- Stores the line of a trout fly reel: at least 35 cm³, filled to a little below the rim, with 150 mm or more recovered per turn.
- Datum: spool axis and mid-width; plus is the crank's side.
- Spindle: 7.98 mm, with a knurl of 8.03 mm from +5.4 to +10.4 mm, where a 12 mm collar stops the spool. The click wheel's 13 mm hub butts against the rear at −10.4 mm.
- Frame: two rings of 63.4 mm bore, beginning 11 mm either side of the middle. Backing of 0.5 mm must not enter the gap; the spool can run 0.15 mm off centre.
- Behind it, check parts reach −10.85 mm within 28.1 mm radius, and a fixed wall of 59.2 to 62.6 mm diameter reaches −12 mm. The spool can move 0.23 mm back.
- Line pull 30 N; handle torque 1.5 N·m; bursts of 2,000 rpm.
- As light as practical, quick to drain, blue that cannot flake. 1,500 a year.

The frame's bore sets the diameter: 62.8 mm leaves 0.3 mm all round. Fully off centre, the gap is 0.45 mm, still too small for the backing, so the diameter must be held closely.

A 17.6 mm channel round a 14 mm arbor, filled to 28 mm radius, holds π × (28² − 7²) × 17.6 = 40.6 cm³ and recovers 176 mm a turn. The arbor leaves 3 mm of metal round the 8 mm bore.

The spool is turned and grooved from 6061-T6 bar, drilled, tumbled and anodised blue. The flanges are 1.6 mm webs inside deeper rims. Recessing the web to 10.4 mm clears the check parts by 0.45 mm, or 0.22 mm with the spool fully back, while the rims reach 11.5 mm, inside the frame's rings. The rims' line-side edges have a 2.5 mm radius, so that line slides over them.

Each flange has 56 holes of 4.7 mm, in three rings, to drain and lighten it. The outer ring stops short of the rounded edge. Burrs on the line's side must be removed at the bench.

The part in CadQuery (millimetres):

```python
"""Spool."""

from math import cos, radians, sin
import cadquery as cq

LEAD_IN = 0.3
PORT_D = 4.7
HOLLOW_D = 59.2
SPOOL_D, CHANNEL_W, SPOOL_EDGE_R = 62.8, 17.6, 2.5
SPOOL_RINGS = ((13.1, 12), (19.8, 18), (26.3, 26))
WEB_T, SPOOL_W, ARBOR_D, ARBOR_R, SPOOL_BORE = 1.6, 23, 14, 1, 8
WEB_Z = CHANNEL_W / 2 + WEB_T


def rims(shape, d, *levels):
    """The circular edges of diameter d at those heights."""
    return shape.edges("%CIRCLE").filter(
        lambda e: abs(2 * e.radius() - d) < 1e-3 and any(abs(e.Center().z - z) < 1e-3 for z in levels)
    )


def ports(rings):
    """Centres of the perforations."""
    spots = [(r, 360 * k / n) for r, n in rings for k in range(n)]
    return [(r * cos(radians(a)), r * sin(radians(a))) for r, a in spots]


def spool_blank():
    channel = (
        cq.Workplane("XY")
        .workplane(offset=-CHANNEL_W / 2)
        .circle(SPOOL_D)
        .circle(ARBOR_D / 2)
        .extrude(CHANNEL_W)
    )
    hollow = cq.Workplane("XY").workplane(offset=WEB_Z).circle(HOLLOW_D / 2).extrude(SPOOL_W)

    blank = cq.Workplane("XY").cylinder(SPOOL_W, SPOOL_D / 2).cut(channel)
    blank = rims(blank, SPOOL_D, CHANNEL_W / 2, -CHANNEL_W / 2).fillet(SPOOL_EDGE_R)
    blank = rims(blank, ARBOR_D, CHANNEL_W / 2, -CHANNEL_W / 2).fillet(ARBOR_R)
    blank = blank.cut(hollow).cut(hollow.mirror("XY"))
    blank = blank.faces(">Z").workplane(origin=(0, 0, 0)).hole(SPOOL_BORE)
    return rims(blank, SPOOL_BORE, WEB_Z, -WEB_Z).chamfer(LEAD_IN)


result = (
    spool_blank()
    .faces(">Z")
    .workplane(origin=(0, 0, 0))
    .pushPoints(ports(SPOOL_RINGS))
    .hole(PORT_D)
)
```
